Each side of a drone's electronics bay needs a wall, the same piece for left and right, 400 a year. The bay is 22 mm high. From its centre, on the right side, knurled 6 mm standoffs stand at (19.6, ±27.2), and the upper deck's edge lies at x = 22 between them. The boards reach x = 23, y = ±22 and 18 mm up, with a USB-C port facing the wall about 12 mm up. Nuts on the lower deck begin at x = 28.4, y = ±11.2. At each end three motor wires leave over the deck's slanting edge, which runs from (31.3, 33) to (38.3, 23.7), and its mirror image in front. The wall should go on without screws of its own before the upper deck is fitted.

The cover slides down the two standoffs and is shut in by the upper deck. Its eyes have a 6.3 mm bore with three ribs closing to 5.92 mm, which grip the knurls and take up the printer's spread.

The 1.5 mm panel stands at x = 27.5, between boards and nuts. It leans in as it rises and turns sharply under the deck's edge only above 18.5 mm, so the boards keep their corners.

At each end a low hood covers the deck's ear. A 7 x 5 mm opening in its slanting face lets the motor wires out. A 13.5 x 7.5 mm opening in the panel admits the USB plug.

Both halves are mirror images about the middle, so the piece turned half round fits the other side. It is printed upright in PETG, with support under the hoods.

The part in build123d (millimetres):

```python
"""Side cover. The right one; turned half round it is the left. One end is built, and mirrored."""

from math import atan2, cos, degrees, radians, sin
from build123d import *

MOTOR_X, MOTOR_Y = 92, 69
ARM_ANGLE = degrees(atan2(MOTOR_Y, MOTOR_X))
BAY_H = 22
RIBS, RIB_R = 3, 1  # crush ribs, by which a printed bore grips
ROOT_HOLE_X, ROOT_HOLE_Y = 32, 10  # a standoff's place: along a line from the bay's centre at ARM_ANGLE, and across it
EAR_Y = 33
EAR_FRONT, EAR_TIP = (31.3, EAR_Y), (38.3, 23.7)
TOP_HALF, TOP_WAIST = 23.6, 22  # over the arm standoffs, and over the side covers' panels
POST_BORE, POST_GRIP = 6.3, 5.92  # a printed eye, and the circle inside its ribs
COVER_X, COVER_WALL = 27.5, 1.5
COVER_KNEE = (24.7, 18.5)  # the panel leans in from the hood, and turns under the top plate only above the stack
HOOD_H, HOOD_BEVEL, HOOD_BACK, HOOD_LIFT = 8.4, 3, 17, 1.2
HOOD_SIDE = [EAR_FRONT, (EAR_TIP[0] - 0.5, EAR_TIP[1]), (33, HOOD_BACK)]
WIRE_W, WIRE_H, WIRE_R = 7, 5, 2  # way out for three motor wires
HOOD_IN, EYE_D = 13.6, 9.2
USB_W, USB_H, USB_Z = 13.5, 7.5, 12  # way for a USB-C plug to the flight controller, and for cooling air
TOWER_HALF, TOWER_BEVEL = 4.4, (1.5, 2.6)  # round each standoff; its outer corner is bevelled, more at the top
ON_FOOT = (Align.CENTER, Align.CENTER, Align.MIN)


def turned(x, y, angle):
    a = radians(angle)
    return x * cos(a) - y * sin(a), x * sin(a) + y * cos(a)


def four_ways(x, y):
    return [(x, -y), (-x, -y), (x, y), (-x, y)]


def outline(corners, plane=Plane.XY):
    """A sketch through corners (x, y, radius)."""
    with BuildSketch(plane) as sketch:
        Polygon(*[corner[:2] for corner in corners], align=None)
        for x, y, radius in corners:
            if radius:
                fillet(sketch.vertices().sort_by_distance((x, y, 0))[0], radius)
    return sketch.sketch


def ribbed_bore(d, grip, plane):
    """A sketch of a printed bore, with crush ribs that reach in to the grip's diameter."""
    with BuildSketch(plane) as sketch:
        Circle(d / 2)
        with PolarLocations(grip / 2 + RIB_R, RIBS, 90):
            Circle(RIB_R, mode=Mode.SUBTRACT)
    return sketch.sketch


ARM_POSTS = four_ways(*turned(ROOT_HOLE_X, ROOT_HOLE_Y, ARM_ANGLE))

post = ARM_POSTS[2]
inside, roof, near, far = COVER_X - COVER_WALL, HOOD_H - COVER_WALL, post[1] - TOWER_HALF, post[1] + TOWER_HALF
panel = [(COVER_X, 0, 0), (COVER_X, HOOD_H, 0), (*COVER_KNEE, 0), (TOP_WAIST, BAY_H, 0), (TOP_WAIST - COVER_WALL, BAY_H, 0),
         (COVER_KNEE[0] - COVER_WALL, COVER_KNEE[1], 0), (inside, HOOD_H, 0), (inside, 0, 0)]
start, end = Vector(*HOOD_SIDE[0]), Vector(*HOOD_SIDE[1])
facet = Plane((start + end) / 2, x_dir=start - end, z_dir=(start - end).cross(Vector(0, 0, 1)))
with BuildPart(mode=Mode.PRIVATE) as hollow:
    with BuildSketch():
        Polygon((0, EAR_Y), *HOOD_SIDE, (0, HOOD_BACK), align=None)
        offset(amount=-COVER_WALL, kind=Kind.INTERSECTION)
    extrude(amount=roof)
    chamfer(hollow.edges().group_by(Axis.Z)[-1], HOOD_BEVEL - 0.6 * COVER_WALL)
with BuildPart() as cover:
    with BuildSketch():
        Polygon((HOOD_IN, EAR_Y), *HOOD_SIDE, (HOOD_IN, HOOD_BACK), align=None)
    extrude(amount=HOOD_H)
    chamfer(cover.edges().group_by(Axis.Z)[-1].sort_by(Axis.X)[1:], HOOD_BEVEL)
    with BuildSketch():  # room for the stack
        with Locations((inside, post[1])):
            Rectangle(COVER_X, COVER_X, align=(Align.MAX, Align.MAX))
    extrude(amount=HOOD_H, mode=Mode.SUBTRACT)
    extrude(outline(panel, Plane.XZ), near, dir=(0, 1, 0))
    for z, x, bevel in ((HOOD_H - HOOD_BEVEL, COVER_X, TOWER_BEVEL[0]), (HOOD_H, COVER_X, TOWER_BEVEL[0]), (BAY_H, TOP_HALF, TOWER_BEVEL[1])):
        with BuildSketch(Plane.XY.offset(z)):
            Polygon((post[0] - TOWER_HALF, near), (x, near), (x, far - bevel), (x - bevel, far), (post[0] - TOWER_HALF, far), align=None)
    loft(ruled=True)
    add(hollow.part, mode=Mode.SUBTRACT)
    with Locations(post):
        Cylinder(EYE_D / 2, HOOD_H, align=ON_FOOT)
    extrude(ribbed_bore(POST_BORE, POST_GRIP, Plane((*post, 0))), BAY_H, mode=Mode.SUBTRACT)
    with BuildSketch(facet):
        RectangleRounded(WIRE_W, 2 * WIRE_H, WIRE_R)
    extrude(amount=COVER_WALL + 0.5, both=True, mode=Mode.SUBTRACT)
    with Locations((HOOD_SIDE[2][0] - 1, facet.origin.Y, 0)):  # the hood's outer leg hangs clear of the plate
        Box(COVER_X, COVER_X, HOOD_LIFT, align=(Align.MIN, Align.MAX, Align.MIN), mode=Mode.SUBTRACT)
    with BuildSketch(Plane.YZ):
        with Locations((0, USB_Z)):
            RectangleRounded(USB_W, USB_H, WIRE_R)
    extrude(amount=COVER_X, mode=Mode.SUBTRACT)
    mirror(about=Plane.XZ)

result = cover.part
```
